A grease gun of up to 5 kg hangs from the left side of a drum trolley's handle, a steel tube 25 mm in diameter, and this piece, fixed for good to the tube, holds it. Measured out from the tube's surface, the gun's loop needs at least 25 mm of clear width and must not jump off when the trolley crosses a floor joint, so allow 100 N downward. The place is damp and oily, hands pass close by, and 3,000 are needed a year.

An L of 8 mm S235 rod is enough: it runs 39 mm out from the tube and turns up 24 mm to keep the loop on. The bend's inside radius is 8 mm, one rod diameter, which a wire bender makes without cracking the rod.

With the load on top of the upright, 100 N × 36 mm = 3.6 N m acts where the rod leaves its root. On 50 mm³ that is 72 MPa.

A plain 8 mm end would leave little length of weld on a round tube. The root is therefore upset to a head 13 mm in diameter and 3 mm thick, with about four times the rod's section modulus. Between head and upright, 32 mm stays clear for the loop. Tumbling takes the sharp edge off the tip before welding, and zinc plating follows.

CAD program (FreeCAD, mm):

```python
"""Hanger."""

import math

import FreeCAD as App
import Part
from FreeCAD import Vector

ROD_D = 8
ROD_R = 12
HANGER_LEGS = [(39, 0), (24, 90)]
HEAD_D, HEAD_H = 13, 3  # the hanger's upset root, by which it is welded

(run, _), (rise, _) = HANGER_LEGS

Y = Vector(0, 1, 0)

# Rod, bent in the YZ plane from the origin.
bend_start = Vector(0, run - ROD_R, 0)
bend_mid = Vector(
    0,
    run - ROD_R + ROD_R * math.sin(math.radians(45)),
    ROD_R - ROD_R * math.cos(math.radians(45)),
)
bend_end = Vector(0, run, ROD_R)
path = Part.Wire([
    Part.LineSegment(Vector(0, 0, 0), bend_start).toShape(),
    Part.Arc(bend_start, bend_mid, bend_end).toShape(),
    Part.LineSegment(bend_end, Vector(0, run, rise)).toShape(),
])
profile = Part.Wire([Part.Circle(Vector(0, 0, 0), Y, ROD_D / 2).toShape()])
rod = path.makePipeShell([profile], True, False)

head = Part.makeCylinder(HEAD_D / 2, HEAD_H, Vector(0, 0, 0), Y)

result = rod.fuse(head)
Part.show(result)
```
